When a varistor overheats, a solder joint melts and this conductor must come away from it. Take the joint's centre as datum, x away from the joint's face, y rearward, z up (mm).

The joint is 9 along y and 7 along z. A plastic slider waits above it, its tip at z = 4.7. It presses down with 4.7 N, and its blade, 0.8 thick, runs 0.1 above the joint's plane. Its thrust must lift the conductor off the molten solder, and the blade then passes underneath. After tripping, 2 N of thrust remains. The bay is 2.8 deep.

At the top, z = 26 to 27, the way out is a notch 10.4 wide with its sill at x = 1.2. Beyond it lies a copper bar: front face y = 7, z = 28.9 to 37.1, running along x. The conductor is soldered on that face, towards -x.

It carries 8.3 kA impulses (10/350 µs, 17,400 A²s) and sits near 199 °C when it trips. 240,000 a year.

The strip is conductor and leaf spring at once. Lifting its foot 0.9 mm over a free length of about 25 mm strains it by 1.5 x 0.38 x 0.9 / 25² = 0.08%, or some 100 MPa. Soft copper would yield; beryllium copper stays elastic and still carries the impulse.

It is stamped from 0.38 mm strip, 10 mm wide, and tinned for soldering. A flat foot covers the joint. Above it, a 40° ramp rises 1.2 mm, which gives the slider a face to push under and brings the strip level with the notch's sill. Bend radii are 0.8 mm, two thicknesses, as this alloy cracks in tight bends.

At the top, a tab turns off the rear edge and reaches 5.5 mm along the bar. Its 7.5 mm neck has 2.85 mm², the smallest section; an impulse warms it by about 45 K.

The part in CadQuery (millimetres):

```python
"""Disconnect strip.

The joint's centre, datum of the brief, lies here at x = 0.9, y = 0, z = -7.
BAR_Y and JOINT_Y count from another zero; only their difference matters.
"""

from math import radians, tan
import cadquery as cq

BAR_Y = -19
PARTITION = 0.9
JOINT_Y = -26
JOINT_Z = -7
JOINT = (9, 7)
STRIP_W, STRIP_T, STRIP_R, RAMP, RISE, KNEE_Z = 10, 0.38, 0.8, 40, 1.2, -3.1
TAB_FROM = 22
TAB_TO = 29.5
TAB_L = 5.5
FOOT_X = PARTITION + STRIP_T / 2
STRIP_LINE = [(FOOT_X + RISE, TAB_TO), (FOOT_X + RISE, KNEE_Z + RISE / tan(radians(RAMP))),
              (FOOT_X, KNEE_Z), (FOOT_X, JOINT_Z - JOINT[1] / 2)]


def round_bends(body, bends):
    """Round the sharp bends of a strip, each given by its edge's centre and radius."""
    for centre, radius in bends:
        body = body.edges(cq.selectors.NearestToPointSelector(centre)).fillet(radius)
    return body


half = STRIP_T / 2
inner, outer = STRIP_R, STRIP_R + STRIP_T

# The strip's two sides, mitred at the knees
miter = half * tan(radians(RAMP / 2))
shifts = [0, miter, miter, 0]
right = [(x + half, z - s) for (x, z), s in zip(STRIP_LINE, shifts)]
left = [(x - half, z + s) for (x, z), s in zip(STRIP_LINE, shifts)]

strip = cq.Workplane("XZ").polyline(right + left[::-1]).close().extrude(STRIP_W / 2, both=True)
strip = round_bends(strip, [
    ((right[1][0], 0, right[1][1]), outer),
    ((left[1][0], 0, left[1][1]), inner),
    ((right[2][0], 0, right[2][1]), inner),
    ((left[2][0], 0, left[2][1]), outer),
])

# A solder tab that turns off a strip's rear edge and lies on a bar.
tab_x = FOOT_X + RISE
tab_y = BAR_Y - JOINT_Y - half
tab_mid = (TAB_FROM + TAB_TO) / 2
tab = (
    cq.Workplane("XY", origin=(0, 0, TAB_FROM))
    .polyline([
        (tab_x + half, 0),
        (tab_x + half, tab_y + half),
        (tab_x - TAB_L, tab_y + half),
        (tab_x - TAB_L, tab_y - half),
        (tab_x - half, tab_y - half),
        (tab_x - half, 0),
    ])
    .close()
    .extrude(TAB_TO - TAB_FROM)
)
tab = round_bends(tab, [
    ((tab_x + half, tab_y + half, tab_mid), outer),
    ((tab_x - half, tab_y - half, tab_mid), inner),
])

result = strip.union(tab)
```
